A robot's tool spindle turns in two small ball bearings, stacked in a bore of its platform. Something must keep them in, and 30 are needed a year.

Datum: spindle axis, at the upper bearing's top face; z up, in mm.

- Bearing: outer ring 16 in diameter. It stands 0.3 above the platform and must be clamped.
- The inner ring turns, with a spacer of 10 diameter on it.
- A retaining ring turns above, with its underside at z 2. Its lugs sweep out to 7 from the axis.
- Between its three lugs the platform's top is round, 33 in diameter, with three M3 threads on a 25 circle, 120° apart.
- If the tool strikes the table, the bearings push up with about 270 N.
- Dry room.

The part has to press on a ring that stands still and stay clear of everything that turns beside and above it. A flat washer does that, so it is cut by laser from sheet and only tumbled.

The 13.5 mm bore leaves a band 1.25 mm wide on the bearing's outer ring and clears the 10 mm spacer by 1.75 mm all round. The retaining ring's lugs sweep over the bore's edge, so thickness is limited to less than 2 mm. I use 1.52 mm, which leaves 0.48 mm under them.

Because the bearing stands 0.3 mm proud, the cap rests on the ring and not on the platform, and the three screws clamp the bearings. Stainless steel is stiff enough at this thickness and needs no coating that could flake into the bearing. The 33 mm outside follows the platform.

The model, in CadQuery:

```python
"""Bearing cap."""

from math import cos, radians, sin
import cadquery as cq

ARM_AZIMUTHS = (-30, 90, 210)
CAP_PLATE, CAP_PLATE_D, CAP_CIRCLE = 1.52, 33, 25
CLEAR = {3: 3.4, 4: 4.5, 5: 5.5, 8: 9, 12: 13}


def circle_of(diameter, count, start=45):
    return [(diameter / 2 * cos(radians(start + 360 * k / count)), diameter / 2 * sin(radians(start + 360 * k / count))) for k in range(count)]


BEARING_SCREWS = circle_of(CAP_CIRCLE, 3, ARM_AZIMUTHS[0])

cap = (
    cq.Workplane("XY")
    .circle(CAP_PLATE_D / 2)
    .circle(13.5 / 2)
    .pushPoints(BEARING_SCREWS)
    .circle(CLEAR[3] / 2)
    .extrude(CAP_PLATE)
)

result = cap
```
